This piece keeps a small flying toy upright. It spins with the upper rotor, up to 3,050 rpm clockwise from above, and teeters freely, so that its inertia holds its plane when the toy tips. We need 300,000 a year.

Datum: the teeter axis where it crosses the mast.

It pivots on a 1.4 mm steel pin, 7.2 mm long, through a hub 3.5 mm across. The hub's cheeks measure 4.9 mm along the pin, and its top is 1.6 mm above the pin. The stabiliser's length lies square to the pin and leads the blades by 48°.

Two links carry its tilt to the blades' grip. Their sockets, for 2 mm balls, sit at pin height, 8.4 mm from the mast, on a line square to the blades, and are pushed on from outside. Their mouths reach in to 7.3 mm.

The grip may rock 10° each way and no further. The packing tray leaves 80 mm round the mast.

For inertia at little weight, the mass belongs at the ends. Each arm carries a drum 7.6 mm across, centred 40 mm out, of about 0.21 g, cored from below to avoid sinks. At 3,050 rpm it pulls with 0.9 N. Over the arm's 1.7 mm tip that is 0.4 MPa, so nylon is ample, and it is tough in a fall.

The middle is a frame round the hub, with a window 5.1 mm wide. Grip and bar are tied by sin(grip) = sin 48° × sin(bar), so 10° at the grip is 13.5° here. A window 4.37 mm long meets the hub at just that angle and needs no separate stop.

The sides are 1.05 mm thick and deepen under the 1.55 mm pin holes, where material would be scarce. The link balls are moulded on, on 1.1 mm necks. An open arch, 8.3 mm high, stands over the hub.

The part in FreeCAD (millimetres):

```python
"""Upper bar."""

import math
import FreeCAD as App
import Part
from FreeCAD import Vector

DRAFT = 0.6
PLAY = 0.15  # of the steel pin in the bar's holes, on the diameter
WALL = 0.95
HUB_D = 3.5
LINK_R = 8.4
BALL_D = 2
NECK_D = 1.1
PHASE = 48  # the bar leads the blades by this
BAR_R, WEIGHT_D, WEIGHT_H, WEIGHT_SIDE = 40, 7.6, 5.6, 3.4
WEIGHT_CORE_D, WEIGHT_CORE_TOP = 2.4, 1  # cored from below
YOKE_L, YOKE_W, YOKE_H, YOKE_GAP, YOKE_NOSE, YOKE_BELLY = 8.6, 7.2, 3.2, 5.1, 7.4, 2.5
ROD_D, ROD_TIP_D = 2.1, 1.7
ARCH_TOP = 8.3
BAR_PIN_D = 1.4  # the steel pin through the hub
UPPER_TEETER = 13.5  # each way, for 10 degrees of blade pitch

X, Y, Z = Vector(1, 0, 0), Vector(0, 1, 0), Vector(0, 0, 1)


def sin(angle):
    return math.sin(math.radians(angle))


def cos(angle):
    return math.cos(math.radians(angle))


def lean(height):
    """What the draft takes off a wall over this height."""
    return abs(height) * sin(DRAFT) / cos(DRAFT)


WEIGHT_NEAR = BAR_R - WEIGHT_D / 2


def face_of(curves):
    """The face inside a closed row of curves."""
    return Part.Face(Part.Wire([c.toShape() for c in curves]))


def radius_arc(start, end, radius):
    """An arc in the XY plane that bulges to the right on its way from start to end."""
    chord = end - start
    right = Vector(chord.y, -chord.x, 0).normalize()
    sagitta = radius - math.sqrt(radius ** 2 - chord.Length ** 2 / 4)
    return Part.Arc(start, (start + end) * 0.5 + right * sagitta, end)


def rounded_rectangle(width, height, radius):
    """A rectangle with round corners, centred in the XY plane."""
    x, y = width / 2, height / 2
    a, b = x - radius, y - radius
    c, d = a + radius * cos(45), b + radius * cos(45)
    return face_of([
        Part.LineSegment(Vector(-a, -y, 0), Vector(a, -y, 0)),
        Part.Arc(Vector(a, -y, 0), Vector(c, -d, 0), Vector(x, -b, 0)),
        Part.LineSegment(Vector(x, -b, 0), Vector(x, b, 0)),
        Part.Arc(Vector(x, b, 0), Vector(c, d, 0), Vector(a, y, 0)),
        Part.LineSegment(Vector(a, y, 0), Vector(-a, y, 0)),
        Part.Arc(Vector(-a, y, 0), Vector(-c, d, 0), Vector(-x, b, 0)),
        Part.LineSegment(Vector(-x, b, 0), Vector(-x, -b, 0)),
        Part.Arc(Vector(-x, -b, 0), Vector(-c, -d, 0), Vector(-a, -y, 0)),
    ])


def on_yz(shape, x=0):
    """Stands a shape from the XY plane up across the x axis, at x."""
    return shape.rotated(Vector(), Vector(1, 1, 1), 120).translated(Vector(x, 0, 0))


def ball_stud(root):
    """A stud along +z from the radius root, with its ball at the links' radius."""
    neck = LINK_R - math.sqrt(BALL_D ** 2 - NECK_D ** 2) / 2
    top = Vector(0, 0, LINK_R + BALL_D / 2)
    neck_end = Vector(NECK_D / 2, 0, neck)
    shank = Part.makePolygon([top, Vector(0, 0, root), Vector(0.95, 0, root), Vector(NECK_D / 2, 0, neck - 0.5), neck_end])
    ball = Part.Arc(neck_end, Vector(BALL_D / 2, 0, LINK_R), top).toShape()
    return Part.Face(Part.Wire(shank.Edges + [ball])).revolve(Vector(), Z, 360)


def yoke_stop(teeter):
    """Where the yoke's window ends, so that it meets the hub at full teeter."""
    return (HUB_D / 2 + YOKE_H / 2 * sin(teeter)) / cos(teeter)


def bar_weight():
    """A weight at the bar's end, round about z."""
    side_r, side_z = WEIGHT_D / 2 - lean(WEIGHT_H), WEIGHT_SIDE / 2
    rise = WEIGHT_H / 2 - side_z
    crown = (side_r ** 2 + rise ** 2) / (2 * rise)
    bottom, top = Vector(BAR_R, -WEIGHT_H / 2, 0), Vector(BAR_R, WEIGHT_H / 2, 0)
    low, high = Vector(BAR_R + side_r, -side_z, 0), Vector(BAR_R + side_r, side_z, 0)
    middle = Vector(BAR_R + WEIGHT_D / 2, 0, 0)
    profile = face_of([
        radius_arc(bottom, low, crown),
        Part.LineSegment(low, middle),
        Part.LineSegment(middle, high),
        radius_arc(high, top, crown),
        Part.LineSegment(top, bottom),
    ])
    weight = profile.rotated(Vector(), X, 90).revolve(Vector(BAR_R, 0, 0), Z, 360)
    rims = [e for e in weight.Edges if abs(abs(e.CenterOfMass.z) - side_z) < 0.01]
    return weight.makeFillet(0.6, rims)


def bar_blank(hand, teeter, drop=0):
    """A stabiliser bar along x that teeters about y; its weights hang lower than the pivot by drop."""
    tilt = math.degrees(math.atan2(drop, WEIGHT_NEAR - YOKE_NOSE))
    rod = App.Placement(Vector(YOKE_NOSE, 0, 0), App.Rotation(Y, tilt)) * App.Placement(Vector(-0.5, 0, 0), App.Rotation())
    rod_l = BAR_R - YOKE_NOSE

    sections = [
        on_yz(rounded_rectangle(width, height, 0.4), x).OuterWire
        for x, width, height in ((YOKE_L / 2, YOKE_W, YOKE_H), (YOKE_NOSE, 2.9, ROD_D + 0.1))
    ]
    nose = Part.makeLoft(sections, True, True)
    spar = Part.makeCone(ROD_D / 2, ROD_TIP_D / 2, rod_l, Vector(), X).transformed(rod.toMatrix())
    # flanges along the rod
    outline = [(0, -1.4), (rod_l, -1.1), (rod_l, 1.1), (0, 1.4), (0, -1.4)]
    flanges = Part.Face(Part.makePolygon([Vector(x, y, -WALL / 2) for x, y in outline]))
    flanges = flanges.extrude(Vector(0, 0, WALL)).transformed(rod.toMatrix())
    weight = bar_weight().translated(Vector(0, 0, -drop))
    core_h = WEIGHT_CORE_TOP + WEIGHT_H / 2
    core = Part.makeCone(WEIGHT_CORE_D / 2, WEIGHT_CORE_D / 2 + lean(core_h), core_h, Vector(BAR_R, 0, WEIGHT_CORE_TOP - drop), -Z)
    stud = ball_stud(YOKE_L / 2).rotated(Vector(), X, -90 * hand).rotated(Vector(), Z, -hand * PHASE)
    arm = nose.fuse([spar, flanges, weight]).removeSplitter().cut(core).fuse(stud).removeSplitter()

    yoke = on_yz(rounded_rectangle(YOKE_W, YOKE_H, 0.4), -YOKE_L / 2).extrude(Vector(YOKE_L, 0, 0))
    # the sides deepen under the pivot
    outline = [(-YOKE_GAP / 2, 0), (-YOKE_GAP / 2, -YOKE_H / 3), (0, -YOKE_BELLY), (YOKE_GAP / 2, -YOKE_H / 3), (YOKE_GAP / 2, 0), (-YOKE_GAP / 2, 0)]
    belly = Part.Face(Part.makePolygon([Vector(x, YOKE_GAP / 2, z) for x, z in outline]))
    belly = belly.extrude(Vector(0, (YOKE_W - YOKE_GAP) / 2, 0))
    belly = belly.makeFillet(2, [e for e in belly.Edges if abs(e.CenterOfMass.z + YOKE_BELLY) < 0.01])
    bar = yoke.fuse([belly, belly.rotated(Vector(), Z, 180)]).removeSplitter()
    bar = bar.fuse([arm, arm.rotated(Vector(), Z, 180)]).removeSplitter()

    window = rounded_rectangle(2 * yoke_stop(teeter), YOKE_GAP, 0.5)
    window = window.translated(Vector(0, 0, -YOKE_H)).extrude(Vector(0, 0, 2 * YOKE_H))
    pin = Part.makeCylinder((BAR_PIN_D + PLAY) / 2, YOKE_W, Vector(0, -YOKE_W / 2, 0), Y)
    return bar.cut(window).cut(pin).removeSplitter()


def arch_outline(half, foot, top, tip):
    """A pointed arch: it leans in a little up to its springing, and ends in a round tip."""
    right = [Vector(half, foot, 0), Vector(half - 0.05, 3.8, 0), Vector(tip, top - 0.45 * tip, 0)]
    left = [Vector(-p.x, p.y, 0) for p in right]
    peak = Vector(0, top, 0)
    return face_of([
        Part.LineSegment(left[0], right[0]),
        Part.LineSegment(right[0], right[1]),
        radius_arc(right[1], right[2], 7),
        radius_arc(right[2], peak, 1.3 * tip),
        radius_arc(peak, left[2], 1.3 * tip),
        radius_arc(left[2], left[1], 7),
        Part.LineSegment(left[1], left[0]),
    ])


def arch_inside():
    return arch_outline(YOKE_GAP / 2, 0, ARCH_TOP - 1.1, 0.6)


foot = YOKE_H / 2 - 0.5
arch = on_yz(arch_outline(YOKE_W / 2 - 0.02, foot, ARCH_TOP, 1.1), -2).extrude(Vector(4, 0, 0))
arch = arch.cut(on_yz(arch_inside(), -2).extrude(Vector(4, 0, 0)))
outline = [(-1.1, foot), (1.1, foot), (0.7, ARCH_TOP + 0.5), (-0.7, ARCH_TOP + 0.5), (-1.1, foot)]
taper = Part.Face(Part.makePolygon([Vector(x, -YOKE_W, z) for x, z in outline]))
arch = arch.common(taper.extrude(Vector(0, 2 * YOKE_W, 0)))

bar = bar_blank(-1, UPPER_TEETER)

result = bar.fuse(arch).removeSplitter()
Part.show(result)
```
